The battery tray of a drone is tied to its four landing struts. This is the inner half of each tie; a separate cap closes round the strut from outside. Datum: the strut's axis at the part's mid-height, x outward.

- Strut: 20 mm thin-walled round tube, leaning 20 degrees from upright, its foot outward. It may not be drilled here.
- Cap: two level M3 x 16 screws at y ±16 mm, heads seated at x +8; the closed halves stay 1 mm apart.
- Tray: its underside is 3 mm above the datum and its edge at x -13.9; one M4 screw from above at x -24.
- Load: a quarter of 9 kg at 3 g, 66 N downward.
- Struts and tray go in separately, so the joint closes last.
- Outdoors, 1,200 a year.

A split clamp grips the strut without a hole, and can close after the tray has been lifted into place.

The outline is cut straight through a 6 mm plate of 7075, and only the 20 mm bore is tilted by 20 degrees. The tray can then lie flat on the top face while the strut passes at its own angle. The face toward the cap stands back 0.5 mm from the strut's axis, this half's share of the gap, so the screws squeeze the tube and not metal on metal.

The head is 38 mm wide for the two cap screws. It is 7.5 mm thick there, and the M3 threads run right through it; 16 mm screws end flush with its back.

Behind the head the part narrows to a 14 mm tail with the M4 thread. Even over the full lever, 66 N × 24 mm = 1.6 N m on 84 mm³ is only 19 MPa.

The part in build123d (millimetres):

```python
"""Tray clamp."""

from build123d import *

LEG_D = 20
SPLAY = 20
CLAMP_T, CLAMP_GAP, CLAMP_W, CLAMP_SCREW_Y = 6, 1, 38, 16
CLAMP_TAIL, CLAMP_TAIL_W, CLAMP_HEAD, CLAMP_NECK, TRAY_SCREW_X = -31, 14, -8, -16, -24
CAP_FILLET = 1.6
SIDES = (-1, 1)


def outline(corners):
    """A polygon of (x, y) or (x, y, radius) corners."""
    points = [c[:2] for c in corners]
    if sum(a[0] * b[1] - b[0] * a[1] for a, b in zip(points, points[1:] + points[:1])) < 0:
        points.reverse()
    with BuildSketch() as sketch:
        Polygon(*points, align=None)
        for corner in corners:
            if len(corner) > 2:
                fillet(sketch.vertices().sort_by_distance(corner[:2])[0], corner[2])
    return sketch.sketch


def both_ends(half):
    """Corners on the side of +y, and their mirror image."""
    return half + [(x, -y, *rest) for x, y, *rest in reversed(half)]


def clamp_plan():
    return outline(both_ends([(-CLAMP_GAP / 2, CLAMP_W / 2, 0.5), (CLAMP_HEAD, CLAMP_W / 2, 1.5), (CLAMP_HEAD, CLAMP_SCREW_Y - 3, CAP_FILLET),
                              (CLAMP_NECK, CLAMP_TAIL_W / 2, 6), (CLAMP_TAIL, CLAMP_TAIL_W / 2, 5)]))


with BuildPart() as clamp:
    extrude(clamp_plan(), amount=CLAMP_T / 2, both=True)
    Cylinder(LEG_D / 2, LEG_D, rotation=(0, -SPLAY, 0), mode=Mode.SUBTRACT)
    with Locations((TRAY_SCREW_X, 0)):
        Hole(2)  # M4
    with Locations(*[Pos(0, s * CLAMP_SCREW_Y, 0) * Rot(0, 90, 0) for s in SIDES]):
        Hole(1.5)  # M3

result = clamp.part
```
